This piece is the foot of a small desk plotter that weighs about 200 g. Ten are needed a year. Measure from the point midway between its two guide rods.
- It holds two upright M6 rods, 10.5 mm to either side, on a line that points toward the paper.
- A nut 5.2 mm high clamps each rod from above and one 3 mm high from below. The thread leaves 20 mm between them, including a 0.5 mm facing on top.
- Rubber feet 4 mm high and 13 mm wide go under its two ends.
- A lifting wheel presses on the top with 1.2 N, 10 to 18 mm to one side of the rods.
- The pen pushes up with 0.3 N, 80 mm from the datum toward the paper. The plotter must not tip.
- It may cover 120 mm along the paper and 40 mm across.
- It is used indoors, sometimes in damp rooms, and must be light and cheap.

The base has to be stiff, flat and cheap, and it needs only two holes. A strip of 18 mm MDF, sawn to 100 x 32 mm, does that, with the holes drilled in a jig. With the 0.5 mm facing it makes a clamped stack of 18.5 mm, inside the 20 mm that the thread allows.

In damp rooms bare MDF swells, is crushed under the nuts, and leaves them loose when it dries. So once the facing and feet are glued on, all MDF still bare gets two coats of varnish, and the hole walls a thinned coat, wiped out so that they stay 6.1 mm. The nuts go on when it is hard. Varnish slows the damp but does not stop it, so after a long damp spell the nuts should be checked with a spanner.

The width decides tipping. With feet right across it, the machine turns about an edge 16 mm from the middle, so it tips at 1.96 N × 16 / 96 = 0.33 N at the pen. That is only just over the 0.3 N asked for.

The holes are 6.1 mm, close on the M6 thread, so the rods keep their spacing. A 0.3 mm chamfer at the top breaks each mouth. At the mouth only 2.15 mm of MDF is left between chamfer and side face, but the nuts clamp through the thickness and do not spread the hole.

The model, in build123d:

```python
"""Base."""

from build123d import *

base_length, base_width, base_thickness = 100, 32, 18
rod_pitch = 21
rod_hole = 6.1  # also after varnishing: the thinned coat is wiped out
lead_in = 0.3  # chamfer at the mouths of holes
ON = (Align.CENTER, Align.CENTER, Align.MIN)


def with_lead_in(d):
    """The sizes of a countersunk hole whose mouth is broken by the lead-in."""
    return {"radius": d / 2, "counter_sink_radius": d / 2 + lead_in, "counter_sink_angle": 90}


with BuildPart() as base:
    Box(base_length, base_width, base_thickness, align=ON)
    with Locations((0, 0, base_thickness)), GridLocations(0, rod_pitch, 1, 2):
        CounterSinkHole(**with_lead_in(rod_hole))

result = base.part
```
